- Job: joins the front beam of a bench tool's frame to a front post, beside the deck that carries the wafer pod.
- Datum: the front beam's rear face is x 0, the frame's underside z 0.
- Front beam: 80 mm high, with 8 mm T-grooves at z 20 and z 60.
- Post: its face is at x 317. Its 8 mm groove has 4.5 mm lips, is open at the foot, and slides down over whatever stands out at z 20 and z 60. A key reaches those points through 7 mm holes in the post.
- Deck edge bar: fixed to the inner side at z 60, at x 86 and x 246, by M6 nuts that can slide.
- Load: a quarter of a 50 kg tool, about 120 N, when it is lifted by its front end.
- Clean room, wiped with isopropanol; the outer side should have no dirt traps.
- 20 a year.

The neighbours already use 8 mm grooves, so an 80 x 40 extruded 6063 profile fits them all. It is sawn to 317 mm. Grooves are open only on the inner face, for the deck bar's nuts, and on top; the outer face and the underside are closed by a 2 mm skin and wipe clean. The top groove would catch dirt, so a snap-in cover strip, 317 mm long, closes it.

At the front end, two bores of 20 mm, 14 deep, sit 20 mm from the cut in the inner grooves. They take round connectors that pull the beam against the front beam, with nothing outside.

At the post end, both core holes are tapped M8, 17.5 deep. Button screws stand in them, and the post's groove slides over their heads. If this beam alone carries the lift, 120 N x 317 mm gives 38 Nm. Over screws 40 mm apart that is about 950 N each, small for M8.

The part in CadQuery (millimetres):

```python
"""Near side beam, drawn on end: z is the brief's x, y points up from the brief's z 40, and x points to the inner side from the middle of the beam's width."""

import math
import cadquery as cq

THREAD_PITCH = 1.25  # M8
TAP_DRILL = 6.8
CELL, EDGE_R, SKIN = 40, 0.8, 2
HALF_CELL = CELL / 2
GROOVE, LIP = 8.4, 4.5
GROOVE_INSIDE, GROOVE_KNEE, GROOVE_FLOOR, GROOVE_DEPTH = 18, 8.5, 10, 13
CORNER_VOID = 7
CABIN_X = 357
BEAM_LENGTH = CABIN_X - CELL
CONNECTOR_D = 20
CONNECTOR_DEPTH = 14
SCREW_D, SCREW_LENGTH = 8, 20

# The thread runs a pitch and a half past the screw's tip, to the next half millimetre.
THREAD_DEPTH = math.ceil(2 * (SCREW_LENGTH - LIP + 1.5 * THREAD_PITCH)) / 2

CELLS = [(0, -HALF_CELL), (0, HALF_CELL)]
floor, knee, side = HALF_CELL - GROOVE_DEPTH, HALF_CELL - GROOVE_KNEE, GROOVE_INSIDE / 2


def groove(cell, angle, mouth):
    """A groove of a cell, on the face at this angle from +x, reaching out to mouth."""
    half = [
        (floor, GROOVE_FLOOR / 2),
        (knee, side),
        (HALF_CELL - LIP, side),
        (HALF_CELL - LIP, GROOVE / 2),
        (mouth, GROOVE / 2),
    ]
    return (
        cq.Workplane("XY", origin=(cell[0], cell[1], 0))
        .transformed(rotate=(0, 0, angle))
        .polyline([(u, -v) for u, v in half] + half[::-1])
        .close()
        .extrude(BEAM_LENGTH)
    )


# A profile of two 40 mm cells
beam = (
    cq.Workplane("XY")
    .box(CELL, 2 * CELL, BEAM_LENGTH, centered=(True, True, False))
    .edges("|Z")
    .fillet(EDGE_R)
)
cores = cq.Workplane("XY").pushPoints(CELLS).circle(TAP_DRILL / 2).extrude(BEAM_LENGTH)
corner_voids = (
    cq.Workplane("XY")
    .rarray(CELL - 2 * SKIN - CORNER_VOID, 2 * CELL - 2 * SKIN - CORNER_VOID, 2, 2)
    .rect(CORNER_VOID, CORNER_VOID)
    .extrude(BEAM_LENGTH)
)
beam = beam.cut(cores).cut(corner_voids)

# The void between the cells
web = side
wide = HALF_CELL - SKIN
deep = HALF_CELL - floor
middle_void = (
    cq.Workplane("XY")
    .polyline([
        (-GROOVE_FLOOR / 2, -deep), (GROOVE_FLOOR / 2, -deep),
        (side, -web), (wide, -web), (wide, web), (side, web),
        (GROOVE_FLOOR / 2, deep), (-GROOVE_FLOOR / 2, deep),
        (-side, web), (-wide, web), (-wide, -web), (-side, -web),
    ])
    .close()
    .extrude(BEAM_LENGTH)
)
beam = beam.cut(middle_void)

# Grooves are open on the +x and +y faces, and skinned over on the others
low, high = CELLS
for cell, angle in ((low, 0), (high, 0), (high, 90)):
    beam = beam.cut(groove(cell, angle, HALF_CELL))
for cell, angle in ((low, 180), (high, 180), (low, 270)):
    beam = beam.cut(groove(cell, angle, HALF_CELL - SKIN))

# Connector bores
connector_bores = (
    cq.Workplane("YZ", origin=(HALF_CELL, 0, 0))
    .pushPoints([(y, HALF_CELL) for _, y in CELLS])
    .circle(CONNECTOR_D / 2)
    .extrude(-CONNECTOR_DEPTH)
)
beam = beam.cut(connector_bores)

# Tapped holes
tapped_holes = (
    cq.Workplane("XY", origin=(0, 0, BEAM_LENGTH))
    .pushPoints(CELLS)
    .circle(SCREW_D / 2)
    .extrude(-THREAD_DEPTH)
)
beam = beam.cut(tapped_holes)

result = beam
```
